Design the carrier for a pipette's volume counter. Datum: axis and underside of the lowest wheel.

It carries three wheels, each 6.4 mm high, 14.9 mm across, with an 8.54 mm bore. A drum follows from 19.2 mm, its bore narrowing to 8.03 mm at 23.7 mm. A fixed 2 mm axle stands at x = 9.8; its lowest pinion starts at 5.4 mm. A lid rests on your part at 25.6 mm. A 5.2 mm spring and rod head work along the axis, up to 23.4 mm.

The handle's bore is 21.5 mm across at the datum, narrowing 0.5° a side upward. Its side slot toward +X is 13.1 mm wide at x = 13; a blade slides beyond x = 13.6. Figures are read from −Y, through a window 6.4 mm wide, whose legs, at heights from 0.2 to 24.9 mm, reach in to 8.2 mm from the axis. A support pushes up at −1.8 mm with 1.6 to 4 N.

With that support removed, the counter must stay in. The wall at +Y has a pocket, 5 mm wide, 4 mm high, 11.5 mm deep from the axis, its floor at 15.6 mm. Yearly: 30,000.

Wheels outside and a spring inside call for a hollow post. Its bore tapers from 6.2 to about 5.8 mm, and its wall is about 1.07 mm. The outside tapers from 8.3 to 7.9 mm for the mould. Four narrow straight lands at 8.4 mm carry the wheels, so draft adds no play.

A 1.8 mm plate follows the handle's side slot and so cannot turn. Walls 2.2 mm thick at the plate, and 1.75 mm at the top after draft, carry the lid; they are open at the front for reading and at +X for the pinions.

The axle is pressed into a boss, 2.0 in 1.97 mm. The boss is hollowed to 8.0 mm from the wheel's axis, leaving at least 0.5 mm beside the wheel.

At the rear a springy arm, 15.8 mm long and 1.3 mm thick, ends in a catch. The catch is 4 mm wide, so its corners meet the round bore first and bend the arm about 0.86 mm on the way in. The strain is 3 × 1.3 × 0.86 / (2 × 15.8²) = 0.7%, easy for acetal. A two-plate injection mould makes the frame, with one slide for the catch.

The model, in build123d:

```python
"""Counter frame. Z = 0 is the plate's underside, 1.8 mm below the datum.

Names that end in _Z are heights above the handle's foot, where the datum lies at 31.2, but GEAR_Z is above a wheel's underside.
"""

from math import radians, tan
from build123d import *

DRAFT = 0.5
PLAY = 0.2
LEAN = tan(radians(DRAFT))
GATE_ROOM = 0.55  # kept free round the counter's wheels, for what is left of their gates
UP = (Align.CENTER, Align.CENTER, Align.MIN)
CONE_SEAT_Z = 15.5
BORE_R = 10.9
KEYHOLE = [(4, 9.7), (17.4, 5.4)]  # half of the handle's side slot, at the handle's foot: room for pinions and blade
DIGIT = 6.4
RIM_R = 7.45
WHEELS = 3
MODULE = 0.7
WHEEL_TEETH = 20
PINION_TEETH = 8
AXLE_X = MODULE * (WHEEL_TEETH + PINION_TEETH) / 2
AXLE_HOLE = 1.97
PINION_ROOT_R = 2.05
END_PLAY = 0.3
CARRY_H = 1.2
LOCK_H = 1.1
BAND_H = 2.8
WHEEL_Z, PLATE_T, POST_D, POST_BORE, POST_H = 31.2, 1.8, 8.4, 6.2, 23.4
FRAME_Z, DRUM_Z, LID_Z = WHEEL_Z - PLATE_T, WHEEL_Z + WHEELS * DIGIT, WHEEL_Z + (WHEELS + 1) * DIGIT
GEAR_Z = CARRY_H + LOCK_H + BAND_H
PINION_Z = WHEEL_Z + GEAR_Z + END_PLAY
SHAFT_Z = WHEEL_Z + POST_H
LATCH_Z, LATCH_W, LATCH_Y, LATCH_TIP_Y, LATCH_H = 47, 4, (8.9, 10.2), 11.3, 3  # the frame's catch in the handle
BLADE_X = (13.6, 16.6)


def outline(points, plane=Plane.XZ):
    """A face through the points, on XZ (radius, height) of a round piece; a third number rounds that corner."""
    face = Face(Wire.make_polygon([p[:2] for p in points]))
    for u, v, r in (p for p in points if len(p) == 3):
        face = face.fillet_2d(r, [face.vertices().sort_by_distance((u, v))[0]])
    return plane * face


def both_sides(points):
    """The points and their mirror images across the first axis."""
    return [*((u, -v) for u, v in points), *points[::-1]]


def bore_r(z):
    return BORE_R - (z - CONE_SEAT_Z) * LEAN


def post_r(z):
    return POST_D / 2 - 0.05 - (z - WHEEL_Z) * LEAN


def counter_plate(z):
    """The handle's bore and side slot at that height less the play, short of the blade and of the window."""
    with BuildSketch() as plate:
        Polygon(*both_sides(KEYHOLE), align=None)
        offset(amount=-z * LEAN - PLAY, kind=Kind.INTERSECTION)
        Circle(bore_r(z) - PLAY)
        split(bisect_by=Plane.YZ.offset(BLADE_X[0] - 0.3), keep=Keep.BOTTOM)
        split(bisect_by=Plane.XZ.offset(bore_r(z) - 0.8), keep=Keep.BOTTOM)
    return plate.sketch


r, through, (inner, outer), catch = bore_r(WHEEL_Z) - PLAY - 0.05, PLATE_T + POST_H, LATCH_Y, LATCH_Z - FRAME_Z
boss = PINION_Z - WHEEL_Z
latch = [(inner, PLATE_T), (outer, PLATE_T), (outer, catch), (LATCH_TIP_Y, catch), (LATCH_TIP_Y - 0.02, catch + 0.6),
         (outer - 0.1, catch + LATCH_H), (inner + 0.2, catch + LATCH_H)]
with BuildPart() as frame:
    extrude(counter_plate(FRAME_Z), PLATE_T, taper=1)
    with BuildSketch(Plane.XY.offset(PLATE_T)):  # walls, open toward the window and the pinions
        Circle(r)
        Circle(r - 2.2, mode=Mode.SUBTRACT)
        Rectangle(9, 3 * r, mode=Mode.SUBTRACT)
        Rectangle(2 * r, 11, align=(Align.MIN, Align.CENTER), mode=Mode.SUBTRACT)
    extrude(amount=LID_Z - WHEEL_Z, taper=DRAFT)
    extrude(outline(latch, Plane.YZ), LATCH_W / 2, both=True)  # keeps the counter in the handle while the support is out
    with Locations((AXLE_X, 0, 0)):  # the axle's boss, hollowed toward the lowest wheel so that its gate passes
        Cone(PINION_ROOT_R + 0.1, PINION_ROOT_R, PINION_Z - FRAME_Z, align=UP)
    with Locations((0, 0, PLATE_T)):
        Cone(RIM_R + GATE_ROOM - boss * LEAN, RIM_R + GATE_ROOM, boss, align=UP, mode=Mode.SUBTRACT)
    with BuildSketch(Plane.XY.offset(PLATE_T)):  # four straight lands, so that the post's draft adds no play to the wheels
        with PolarLocations(POST_D / 2 - 0.3, 4, 45):
            Rectangle(1, 0.5)
        Circle(POST_D / 2, mode=Mode.INTERSECT)
    extrude(amount=DRUM_Z - WHEEL_Z - 1)
    with Locations((0, 0, PLATE_T)):  # the wheels' post; the return spring works inside it
        Cone(post_r(WHEEL_Z), post_r(SHAFT_Z), POST_H, align=UP)
    Cone(POST_BORE / 2, POST_BORE / 2 - through * LEAN, through, align=UP, mode=Mode.SUBTRACT)
    with Locations((AXLE_X, 0, PLATE_T)):
        Cylinder(AXLE_HOLE / 2, DIGIT, align=UP, mode=Mode.SUBTRACT)

result = frame.part
```
